Under a robot's 12 mm acrylic deck, something must take the pull of four M8 bolts on a 60 mm circle without cracking the plastic. Each nut is tightened to 3 N m, which pulls with about 1.9 kN. On the deck's upper side a steel housing bears on a face 80 mm across. Its 36 mm spigot passes through a 36.5 mm hole and stands 5.5 mm out below, where it may be used for centring. A flywheel turns 33 mm below the deck, and the bolts end 23.4 mm below it. The place is dry and indoors, and five robots are built a year.

With washers alone, 1.9 kN on about 137 mm² would press on the acrylic with 14 MPa, right at the edge of each hole. One steel ring under all four bolts spreads the pull over some 3,570 mm², or 2.1 MPa.

I make it 80 mm across, the same as the housing's face above, so the deck is squeezed between equal faces and not bent. It is 6 mm thick, which takes in the whole 5.5 mm of spigot. With washer and nut it still ends above the bolts' tips, well clear of the flywheel.

The 36.1 mm bore centres the ring on the spigot, and the bolt holes are an easy 9 mm. The lower outer edge has a 1.5 mm chamfer; the upper one and both ends of the bore have 0.5 mm, so neither rim presses a sharp edge into the acrylic. It is turned from mild steel bar, drilled, and blackened against rust.

The model, in FreeCAD:

```python
"""Clamp ring; z = 0 is its lower face, and its upper face, at z = 6, bears on the deck's underside."""

import math
import FreeCAD as App
import Part
from FreeCAD import Vector

bolt_circle = 60
bolt_hole = 9
edge = 0.5
housing_d = 80
ring_t, ring_bore, ring_edge = 6, 36.1, 1.5

# Half section in the XZ plane, with the chamfers drawn in
r_in, r_out = ring_bore / 2, housing_d / 2
section = Part.makePolygon([
    Vector(r_in + edge, 0, 0),
    Vector(r_out - ring_edge, 0, 0),
    Vector(r_out, 0, ring_edge),
    Vector(r_out, 0, ring_t - edge),
    Vector(r_out - edge, 0, ring_t),
    Vector(r_in + edge, 0, ring_t),
    Vector(r_in, 0, ring_t - edge),
    Vector(r_in, 0, edge),
    Vector(r_in + edge, 0, 0),
])
ring = Part.Face(section).revolve(Vector(0, 0, 0), Vector(0, 0, 1), 360)

holes = []
for i in range(4):
    a = math.radians(90 * i)
    centre = Vector(bolt_circle / 2 * math.cos(a), bolt_circle / 2 * math.sin(a), -1)
    holes.append(Part.makeCylinder(bolt_hole / 2, ring_t + 2, centre))

result = ring.cut(holes)
Part.show(result)
```
